- Housing for a 12 V LED lamp on a sewer drone. It must lead the LEDs' heat into the aluminium deck that it is screwed to.
- The same body is used in two positions: standing, with the light level, and lying on its back, with the light upward.
- Datum: middle of the lamp's lower edge face when standing; x across, z up, mm.
- LED board: 38 × 16 × 1.6, corners rounded to radius 2, on a 0.5 pad of the same outline, centred at z 10; two M2 screws at x ±15.5, heads 2 high.
- Lead: 2.4 thick, out through the back at x 0, z 6.5, in a sealing grommet for a 6 mm hole.
- Deck screws, M3: standing, at x ±7; lying, at x ±11.5, level with the lead.
- A clear flat window is bonded over the front.
- Propeller blades sweep 30 above the deck.
- Dripping water; 15 a year.

Heat decides the material: the body is the path from the board to the deck, so it is aluminium 6061, milled from bar. At 15 a year, three set-ups reach the front, the back and the foot.

The block is 42 × 13 × 20 mm. Standing, it stays 10 mm under the blades. The front pocket is 39 × 17 mm and 5 mm deep, which gives the board 0.5 mm all round. Pad, board and screw heads take 4.1 mm, so 0.9 mm stays free under the window. The rim left round the pocket is 1.5 mm wide and takes the sealant.

Behind the pocket stand 8 mm of solid metal. They spread the heat and hold all the threads. The foot's M3 holes run up the middle of this thickness, and the back's are drilled 6.2 mm deep, so they stop 1.8 mm short of the pocket. With both pairs of threads in it, one body serves both positions.

The part in CadQuery (millimetres):

```python
"""Lamp body."""

import cadquery as cq

LAMP, LAMP_CORNER = (42, 13, 20), 3  # the deck is their heat sink
LAMP_POCKET = (39, 17, 5)
LAMP_POCKET_R = 2
LAMP_BOARD_HOLES = [(-15.5, 0), (15.5, 0)]
LAMP_FEET, LAMP_BACK_HOLES = [(-7, -2.5), (7, -2.5)], [(-11.5, 0), (11.5, 0)]  # a lamp stands on its feet or lies on its back
LAMP_LEAD_Y = -3.5
LAMP_LEAD_D = 6
LAMP_M2, LAMP_M3 = (5, 6.5), (5.4, 6.2)  # depths of thread and of drill
LAMP_FLOOR = cq.Plane((0, LAMP[1] / 2 - LAMP_POCKET[2], LAMP[2] / 2), xDir=(-1, 0, 0), normal=(0, 1, 0))
LAMP_BACK = cq.Plane((0, -LAMP[1] / 2, LAMP[2] / 2 + LAMP_LEAD_Y), xDir=(1, 0, 0), normal=(0, -1, 0))
LAMP_UNDERSIDE = cq.Plane((0, 0, 0), xDir=(1, 0, 0), normal=(0, 0, -1))  # its y runs along -Y

front = cq.Plane((0, LAMP[1] / 2, LAMP[2] / 2), xDir=(1, 0, 0), normal=(0, -1, 0))
pocket = (
    cq.Workplane(front)
    .rect(*LAMP_POCKET[:2])
    .extrude(LAMP_POCKET[2])
    .edges("|Y")
    .fillet(LAMP_POCKET_R)
)
lamp = (
    cq.Workplane(front)
    .rect(LAMP[0], LAMP[2])
    .extrude(LAMP[1])
    .edges("|Y")
    .fillet(LAMP_CORNER)
    .cut(pocket)
)
lamp = (
    lamp.copyWorkplane(cq.Workplane(LAMP_FLOOR))
    .pushPoints([(0, LAMP_LEAD_Y)])
    .hole(LAMP_LEAD_D)
    .pushPoints(LAMP_BOARD_HOLES)
    .cboreHole(1.6, 2, LAMP_M2[0], LAMP_M2[1])
)
lamp = (
    lamp.copyWorkplane(cq.Workplane(LAMP_UNDERSIDE))
    .pushPoints([(x, -y) for x, y in LAMP_FEET])
    .cboreHole(2.5, 3, LAMP_M3[0], LAMP_M3[1])
)
lamp = (
    lamp.copyWorkplane(cq.Workplane(LAMP_BACK))
    .pushPoints(LAMP_BACK_HOLES)
    .cboreHole(2.5, 3, LAMP_M3[0], LAMP_M3[1])
)

result = lamp
```
